- Cover for the cast-iron terminal box of a submerged motor, under 5 m of sewage. It is opened for service.
- Datum: centre of the box's machined rim.
- Rim: 107 × 129 mm outside, with 7 mm corners. Opening: 90 × 112 mm, with 18 mm corners.
- Threads in the rim: four M5, at (±47, ±58) mm.
- Screw heads are 8.5 mm across and 5 mm high, on 0.8 mm serrated washers, 10 mm across. None may stand out.
- A rating plate of 60 × 56 mm is glued to the outside.
- The cover must be earthed through the box.
- 40 a year, one per machine.

Water must stay out after many openings, so the cover closes metal on metal and an O-ring does the sealing. A flat gasket would depend on how hard each screw is pulled.

The lid is milled from S355 plate, 110 × 132 × 14 mm, and stands about 1.4 mm past the rim all round. The groove underneath runs 4 mm outside the opening, 1.9 mm deep for a 2.5 mm cord, which squeezes the cord by a quarter. At the corners it turns inside the screws and leaves about 2 mm of land to their holes, so no water reaches the box along a thread.

The screws sit in 11 mm recesses, 6 mm deep, which hide washer and head and leave 8 mm of steel beneath. The serrated washers bite through the paint and earth the lid.

The outside is flat for the rating plate, with a 2 mm chamfer round its edge.

CAD program (CadQuery, mm):

```python
"""Box lid."""

import cadquery as cq

CLEAR = {3: 3.2, 4: 4.5, 5: 5.5, 6: 6.6, 8: 9, 10: 11, 12: 13.5, 16: 17.5, 20: 22}
LID_GROOVE_DEPTH = 1.9
LID_GROOVE_WIDTH = 3.175
BOX_W = 110
BOX_H = 132
BOX_ROUND = 8
BOX_LID_T = 14
BOX_WALL = 10
BOX_POCKET_ROUND = 18
BOX_LID_LAND = 4
BOX_LID_SCREWS = [(x, y) for x in (-47, 47) for y in (-58, 58)]
LID_RECESS_D, LID_RECESS_DEPTH = 11, 6


def centred(width, height, radius, depth):
    return cq.Workplane("XY").rect(width, height).extrude(depth).edges("|Z").fillet(radius)


def box_pocket(inset, depth):
    return centred(BOX_W - 2 * (BOX_WALL + inset), BOX_H - 2 * (BOX_WALL + inset), BOX_POCKET_ROUND - inset, depth)


def cord_groove():
    """The groove for a cord along a closed line, up from the face in which that lies."""
    outer = box_pocket(-BOX_LID_LAND - LID_GROOVE_WIDTH / 2, LID_GROOVE_DEPTH)
    inner = box_pocket(-BOX_LID_LAND + LID_GROOVE_WIDTH / 2, LID_GROOVE_DEPTH)
    return outer.cut(inner)


result = (
    centred(BOX_W, BOX_H, BOX_ROUND, BOX_LID_T)
    .faces(">Z")
    .edges()
    .chamfer(2)
    .cut(cord_groove())
    .faces(">Z")
    .workplane(origin=(0, 0, BOX_LID_T))
    .pushPoints(BOX_LID_SCREWS)
    .cboreHole(CLEAR[5], LID_RECESS_D, LID_RECESS_DEPTH)
)
```
